- Carries the rating of an open reactor: four short lines that a fitter reads with the cabinet door open.
- It sticks to the front of the top yoke, a flat varnished face of laminated steel.
- The free area between two steel straps is 67 mm wide and 46 mm high.
- It goes on after the varnish has been baked. Plan for 120 °C in service, to be confirmed by measurement.
- Dust is blown off now and then. There is no rain or sun.
- 2,000 a year.

White polyester film takes thermal-transfer print and holds its shape at 120 °C, where paper would brown and vinyl would shrink. Since it goes on after baking, it never sees the oven.

The label is a plain rectangle, 38 x 13 mm, cut with a steel-rule die. Four lines get 3.25 mm each, enough for capitals about 2 mm high. It leaves 29 mm of the free width, so it can be placed by hand without riding up on a strap.

At 0.2 mm the film is stiff enough to lay flat by hand. It lies on the broad face of the yoke's outermost sheet, so it has no sheet edges to bridge.

The part in build123d (millimetres):

```python
"""Label."""

from build123d import *

LABEL_W, LABEL_H, LABEL_T = 38, 13, 0.2
width = LABEL_W
depth = LABEL_H
thickness = LABEL_T

with BuildPart() as sheet:
    with BuildSketch():
        Rectangle(width, depth)
    extrude(amount=thickness)

result = sheet.part
```
